When the power is off, the user turns each axis of a bench mill by hand from the rear end of its motor. One knob design fits all three motors, so six are needed a year.

- Shaft: 5 mm in diameter, with a flat 2 mm from its centre. It stands 12 mm out of the motor's rear face, which doesn't turn.
- Turning takes about 60 N mm, and one turn moves the axis 4 mm. Fingers should manage small parts of a turn.
- The lowest shaft is 48 mm above the bench.
- The knob spins with the motor at up to 250 rpm, so nothing may stand out that could catch a finger or a sleeve.
- It must not slip or work loose, and must come off with a screwdriver.
- Room temperature, dry dust. In work the motor warms to about 55 °C, and its shaft with it.

At 60 N mm, a knob of 26 mm radius needs 60 / 26 = 2.3 N at the rim, which two fingers give easily. So it is 52 mm across, and it clears the bench by 22 mm on the lowest shaft. Six lobes give the fingers a hold for small moves.

I print it in PETG, 12 mm thick. PETG softens near 80 °C, well above the motor's 55 °C, but it can creep a little under the nut at that heat, so the screw is tightened again after the first day's work. Set 2 mm off the motor, it still takes 10 mm of shaft in its 5.2 mm bore.

A thread cut in plastic would wear out, so an M3 lock nut drops into a slot from the outer face, and a 16 mm screw runs through it onto the shaft's flat. The screw enters in a valley between two lobes, where the rim is 21 mm from the centre. Its head ends at 20.4 mm, inside the rim, so nothing catches as the knob turns.

The model, in FreeCAD:

```python
"""Knob. Its face toward the motor is z = 0, 2 mm off the motor's rear face; z points away from the motor."""

import math

import FreeCAD as App
import Part
from FreeCAD import Vector

CLEAR = {3: 3.4, 4: 4.5, 5: 5.5, 6: 6.6}
HEX_NUT = {3: (5.5, 2.4), 4: (7, 3.2), 5: (8, 4.7)}  # ISO 4032: across flats, height
LOCK_NUT = {3: 4, 4: 5}  # ISO 10511: height
LEAD_IN = 0.5
SHAFT = 5
SHAFT_FLAT = 2
KNOB = 52
KNOB_THICK = 12
KNOB_LOBES = 6
KNOB_SCALLOP = 26
KNOB_SCALLOP_AT = 34
KNOB_NUT_AT, KNOB_SCREW = 10, 16
TOOL_HOLE = 6.5
CORNER = 1  # radius between rim and scallop

X = Vector(1, 0, 0)
Z = Vector(0, 0, 1)


def arc(a, b, c):
    """An arc from a through b to c."""
    return Part.Arc(a, b, c).toShape()


def across(p):
    """The point mirrored in the xz plane."""
    return Vector(p.x, -p.y, p.z)


def plan():
    """The knob's outline: a disc with scallops and rounded corners."""
    rim, scallop = KNOB / 2, KNOB_SCALLOP / 2
    # The corner's arc touches the rim from inside and the scallop from outside.
    x = ((rim - CORNER) ** 2 + KNOB_SCALLOP_AT**2 - (scallop + CORNER) ** 2) / (2 * KNOB_SCALLOP_AT)
    centre = Vector(x, math.sqrt((rim - CORNER) ** 2 - x**2), 0)
    to_rim = centre / centre.Length
    to_scallop = (X * KNOB_SCALLOP_AT - centre) / (scallop + CORNER)
    middle = to_rim + to_scallop
    on_rim = centre + to_rim * CORNER
    on_scallop = centre + to_scallop * CORNER
    on_corner = centre + middle * (CORNER / middle.Length)

    step = 2 * math.pi / KNOB_LOBES
    lobe = Vector(rim * math.cos(step / 2), rim * math.sin(step / 2), 0)
    next_rim = App.Rotation(Z, 360 / KNOB_LOBES).multVec(across(on_rim))
    sector = [
        arc(across(on_rim), across(on_corner), across(on_scallop)),
        arc(across(on_scallop), X * (KNOB_SCALLOP_AT - scallop), on_scallop),
        arc(on_scallop, on_corner, on_rim),
        arc(on_rim, lobe, next_rim),
    ]
    edges = [e.rotated(Vector(), Z, i * 360 / KNOB_LOBES) for i in range(KNOB_LOBES) for e in sector]
    return Part.Face(Part.Wire(edges))


flats, height = HEX_NUT[3][0], LOCK_NUT[3]
knob = plan().extrude(Z * KNOB_THICK)
knob = knob.makeChamfer(LEAD_IN, [e for e in knob.Edges if e.CenterOfMass.z > KNOB_THICK - 0.01])

bore = (SHAFT + 0.2) / 2
knob = knob.cut(Part.makeCylinder(bore, KNOB_THICK))
knob = knob.cut(Part.makeCone(bore + LEAD_IN, bore, LEAD_IN))

# The radial screw bears on the shaft's flat; its nut drops into a slot from the outer face.
tool_depth = KNOB / 2 - SHAFT_FLAT - KNOB_SCREW + 1
knob = knob.cut(Part.makeCylinder(CLEAR[3] / 2, KNOB / 2, Vector(0, 0, KNOB_THICK / 2), X))
knob = knob.cut(
    Part.makeCylinder(TOOL_HOLE / 2, tool_depth, Vector(KNOB / 2 - tool_depth, 0, KNOB_THICK / 2), X)
)

half = flats / 2 + 0.2
corner = half / math.cos(math.pi / 6)
outline = [
    (0, -corner),
    (half, -corner / 2),
    (half, KNOB_THICK),
    (-half, KNOB_THICK),
    (-half, -corner / 2),
    (0, -corner),
]
slot = Part.Face(Part.makePolygon([Vector(KNOB_NUT_AT, y, KNOB_THICK / 2 + z) for y, z in outline]))
knob = knob.cut(slot.extrude(X * -(height + 0.4)))

result = knob
Part.show(result)
```
